- Top of a welding positioner's tilting cradle; it carries the drive that turns the table.
- Datum: the turning axis, seen from below, x along the tilt axis, y to the front.
- Gearbox, entering from below: case 208 diameter, flange 244, twelve M10 on a 226 circle, first at 15°, whose screws reach 14 past the flange's seat, and an 8 mm dowel at x 113. The table that it turns passes 53 above the flange's seat.
- Two side lugs, 250 wide and 16 thick, are welded underneath; their outer faces are 506 apart.
- A sheet cover hangs from M6 screws at x ±136, y ±106.
- A brush bracket is held to the front edge by M6 screws at x ±58.
- A 10 mm setting pin passes through at radius 180, -160°.
- The finished cradle is hoisted by this piece.
- Loads: 940 N m of tilting moment on the gearbox, 2,500 N m peak torque.
- 200 a year.

Everything here hangs on the gearbox seat, and welding the lugs would pull a finished seat out of true. So the plate is laser-cut from 20 mm S235, welded, stress-relieved, and only then bored to 208.12 and faced 1 mm deep over 246 mm.

A depth of 250 leaves 2 mm outside that land and matches the lugs. Of the 19 mm left at the seat, the M10 screws fill 14, which is 1.4 diameters of thread, and the plate's top stays 34 below the turning table. The tilting moment puts 4 × 940 / (12 × 0.226) = 1.4 kN on the worst screw.

The cover's M6 holes are drilled 15.5 deep from below, so the top stays closed to dust. The bracket's holes enter the front edge at mid-thickness and pass clear of the gearbox land. Two M10 holes on a diagonal, at (-170, 80) and (170, -80), take eye bolts, with the turning axis midway between them.

The part in build123d (millimetres):

```python
"""Top plate. Built with its underside up, from where the reducer enters."""

import math
from collections import namedtuple
from build123d import *

PITCH = {3: 0.5, 5: 0.8, 6: 1, 8: 1.25, 10: 1.5, 12: 1.75, 16: 2}
LEAD_IN = 1
EDGE_BREAK = 0.3  # on the cut edges that a hand meets; brushed by hand, as the plate is too large to tumble
SEAT_PLAY = 0.12
CRADLE_W = 506
CRADLE_D = 250
TOP_T = 20
TOP_SPOT = 1
LIFT_HOLES = [(s * 170, -s * 80) for s in (-1, 1)]
Drive = namedtuple("Drive", "case_d flange_d pcd screws output_z stator_l")
TURN = Drive(case_d=208, flange_d=244, pcd=226, screws=12, output_z=35, stator_l=150)
SPOT_MARGIN = 2
CASE_DOWEL_D = 8
ZERO_D = 10
TURN_ZERO_R = 180
TURN_ZERO_AT = 160
PAD_SCREW_X = 58
PAD_TAP, PAD_DRILL = 13, 16
EAR_SCREW = (136, 106)
EAR_TAP = 12
EAR_DRILL = 15.5


def polar(radius, angle):
    return radius * math.cos(math.radians(angle)), radius * math.sin(math.radians(angle))


def circle_of(pcd, count, start=0):
    return [polar(pcd / 2, start + 360 * i / count) for i in range(count)]


def case_holes(drive):
    return circle_of(drive.pcd, drive.screws, 180 / drive.screws)


def case_dowel(drive):
    return drive.pcd / 2, 0


EAR_HOLES = [(sx * EAR_SCREW[0], sy * EAR_SCREW[1]) for sx in (-1, 1) for sy in (-1, 1)]
TOP_PLATE_ZERO = polar(TURN_ZERO_R, -TURN_ZERO_AT)
UP = (Align.CENTER, Align.CENTER, Align.MIN)
DOWN = (Align.CENTER, Align.CENTER, Align.MAX)


def chamfered(corners):
    """The points of an outline; a corner with a third number is broken by that much."""
    points = []
    for before, corner, after in zip([corners[-1], *corners], corners, [*corners[1:], corners[0]]):
        if len(corner) == 2:
            points.append(corner)
            continue
        for other in (before, after):
            share = corner[2] / math.dist(corner[:2], other[:2])
            points.append(tuple(c + (o - c) * share for c, o in zip(corner[:2], other[:2])))
    return points


def section(corners):
    """Half the section of a turned piece, as (radius, z)."""
    with BuildSketch(Plane.XZ) as half:
        Polygon(*chamfered(corners), align=None)
    return half.sketch


def holes(points, d):
    """Holes right through, along z."""
    with Locations(*points):
        Hole(d / 2)


def break_edges(plate):
    """Breaks the outline of both faces of a flat plate."""
    faces = plate.faces().sort_by(Axis.Z)
    chamfer([*faces[0].outer_wire().edges(), *faces[-1].outer_wire().edges()], EDGE_BREAK)


def blind_taps(places, d, tapped, drilled):
    """Tapped holes that enter against the z of each place."""
    with Locations(*places):
        Cylinder(d / 2, tapped, align=DOWN, mode=Mode.SUBTRACT)
        Cylinder((d - PITCH[d]) / 2, drilled, align=DOWN, mode=Mode.SUBTRACT)


def seat(d, top, depth):
    """A bored seat on the z axis with its lead-in, down from top."""
    revolve(section([(0, top), (d / 2 + LEAD_IN, top), (d / 2, top - LEAD_IN), (d / 2, top - depth), (0, top - depth)]), Axis.Z, mode=Mode.SUBTRACT)


def faced_seat(bore, flange, top, spot):
    """A seat right through a plate, with a land for the flange that it takes."""
    with Locations((0, 0, top)):
        Hole((flange + SPOT_MARGIN) / 2, spot)
    seat(bore, top - spot, top)


with BuildPart() as plate:
    Box(CRADLE_W, CRADLE_D, TOP_T, align=UP)
    break_edges(plate)
    faced_seat(TURN.case_d + SEAT_PLAY, TURN.flange_d, TOP_T, TOP_SPOT)
    holes([*case_holes(TURN), *LIFT_HOLES], 10)
    holes([case_dowel(TURN)], CASE_DOWEL_D)
    holes([TOP_PLATE_ZERO], ZERO_D)
    blind_taps([(x, y, TOP_T) for x, y in EAR_HOLES], 6, EAR_TAP, EAR_DRILL)
    blind_taps([Location((s * PAD_SCREW_X, CRADLE_D / 2, TOP_T / 2), (-90, 0, 0)) for s in (-1, 1)], 6, PAD_TAP, PAD_DRILL)

result = plate.part
```
